This gear sits on the shaft of a 400 W servo motor and drives the forearm's roll axis in a welding robot. The shaft is 14 mm across and 30 mm long with a key 5 mm wide and 2 mm proud; the mating wheel has 59 teeth of module 2, lies 92 mm away and reaches from 14 to 28 mm off the motor's face. The gear turns in a bore of 75 mm, which opens toward the wheel. Torque reaches about 4 N m and speed 5,900 rpm, with many reversals, in grease. The maker needs 60 a year.

Frequent reversals and high speed matter here more than force: 4 N m at a 33 mm radius is 121 N on the teeth. The centre distance leaves 33 teeth of module 2. The gear is then 70 mm across the tips and has 2.5 mm to the bore all round. I make it 14 mm wide, the full width of the wheel.

The material is 42CrMo4. The blank is turned and broached, the teeth are hobbed and hardened, the bore is ground, and the pair is lapped in last. The teeth are 0.12 mm thinner than half the pitch, and so are the wheel's; the pair's 0.24 mm of backlash keeps them from binding when warm.

A loose hub would hammer its key at each reversal, so the bore is 0.01 mm under the shaft. The pinion is warmed and slid on, and no force goes through the motor's bearings. Lead-ins at both ends help it start. The keyway runs right through and has 0.3 mm above the key. There is no hub, because the tight bore and retaining compound hold it in place.

The model, in build123d:

```python
"""J4 pinion. z = 0 is its end toward the motor, 14 mm off the motor's face; J4_GEAR_X counts from the elbow's axis, from which that face is 49 mm away."""

import math
from collections import namedtuple
from build123d import *

Z = Vector(0, 0, 1)
CUT = Mode.SUBTRACT
KEY = {14: (5, 2), 19: (6, 2.5), 22: (6, 2.5), 32: (10, 3), 45: (4, 1.5)}  # DIN 6885 by shaft: wide, proud; the hollow 45 takes a small key
SNUG = 0.01
LEAD_IN = 0.5
BACKLASH = 0.12
KEY_ROOM = 0.3
Motor = namedtuple("Motor", "frame flange body cap_d cap_l pilot pilot_h circle screw shaft shaft_l plug")
MOTOR_60 = Motor(60, 6, 100, 54, 25, 50, 3, 70, 4, 14, 30, 0)
SPUR_MODULE = 2
J4_TEETH = (33, 59)
J4_GEAR_X = (63, 77)


def pair(half, middle=0):
    return middle - half, middle + half


def normal(place):
    return Plane(place).z_dir


def outline(corners):
    """A face through corners (u, v) or (u, v, radius)."""
    points, ends, edges = [Vector(c[0], c[1]) for c in corners], [], []
    for k, corner in enumerate(corners):
        at = points[k]
        back, on = (points[k - 1] - at).normalized(), (points[(k + 1) % len(points)] - at).normalized()
        radius, half = corner[2] if len(corner) > 2 else 0, math.radians(back.get_angle(on)) / 2
        reach = radius / math.tan(half)
        ends.append((at + back * reach, at + (back + on).normalized() * radius * (1 / math.sin(half) - 1) if radius else at, at + on * reach))
    for (start, middle, end), (following, *_) in zip(ends, ends[1:] + ends[:1]):
        if start != end:
            edges.append(Edge.make_three_point_arc(start, middle, end))
        if end != following:
            edges.append(Edge.make_line(end, following))
    return Face(Wire(edges))


def oblong(w, h, r=0, at=(0, 0)):
    return [(at[0] + u * w / 2, at[1] + v * h / 2, r) for u, v in ((-1, -1), (1, -1), (1, 1), (-1, 1))]


def slab(corners, start, end, place=Location(), mode=Mode.ADD):
    extrude(place * Pos(0, 0, start) * outline(corners), amount=abs(end - start), dir=normal(place) * (end - start), mode=mode)


def block(xs, ys, zs, mode=Mode.ADD, r=0):
    slab(oblong(xs[1] - xs[0], ys[1] - ys[0], r, (sum(xs) / 2, sum(ys) / 2)), *zs, mode=mode)


def lead_in(part, *edges):
    """Chamfers the round edges (diameter, z)."""
    chamfer([e for e in part.edges().filter_by(GeomType.CIRCLE) if any(abs(2 * e.radius - d) < 0.1 and (e.arc_center - Z * z).length < 0.01 for d, z in edges)], LEAD_IN)


def keyway(shaft, start, end, mode=CUT):
    wide, proud = KEY[shaft]
    block((0, shaft / 2 + proud + KEY_ROOM * (mode == CUT)), pair(wide / 2), (start, end), mode)


def flank(module, teeth, backlash):
    """Radii and half angles up the flank of a 20 degree involute tooth."""
    pitch, base = module * teeth / 2, module * teeth / 2 * math.cos(math.radians(20))
    involute = lambda r: math.tan(a := math.acos(min(base / r, 1))) - a
    root, tip = pitch - 1.25 * module, pitch + module
    low = max(base, root + 0.25 * module)
    radii = [root, low, (2 * low + pitch) / 3, pitch, (pitch + tip) / 2, tip]
    return [(r, (math.pi * module / 2 - backlash) / (2 * pitch) + involute(pitch) - involute(r)) for r in radii]


def spur(module, teeth, start, end, backlash=BACKLASH):
    side, edges = flank(module, teeth, backlash), []
    at = lambda r, a: Vector(r * math.cos(a), r * math.sin(a), start)
    for k in range(teeth):
        middle = math.tau * k / teeth
        up, down = ([at(r, middle + s * a) for r, a in side] for s in (-1, 1))
        for p in (up, down):
            edges += [Edge.make_line(*p[:2]), Edge.make_three_point_arc(*p[1:4]), Edge.make_three_point_arc(*p[3:])]
        edges += [Edge.make_line(up[-1], down[-1]), Edge.make_line(down[0], at(side[0][0], middle + math.tau / teeth - side[0][1]))]
    extrude(Face(Wire.combine(edges)[0]), amount=end - start, dir=Z)


def keyed_bore(pinion, wide, motor):
    Hole((motor.shaft - SNUG) / 2)
    lead_in(pinion, (motor.shaft, 0), (motor.shaft, wide))
    keyway(motor.shaft, 0, wide)


wide = J4_GEAR_X[1] - J4_GEAR_X[0]
with BuildPart() as pinion:
    spur(SPUR_MODULE, J4_TEETH[0], 0, wide)
    keyed_bore(pinion, wide, MOTOR_60)

result = pinion.part
```
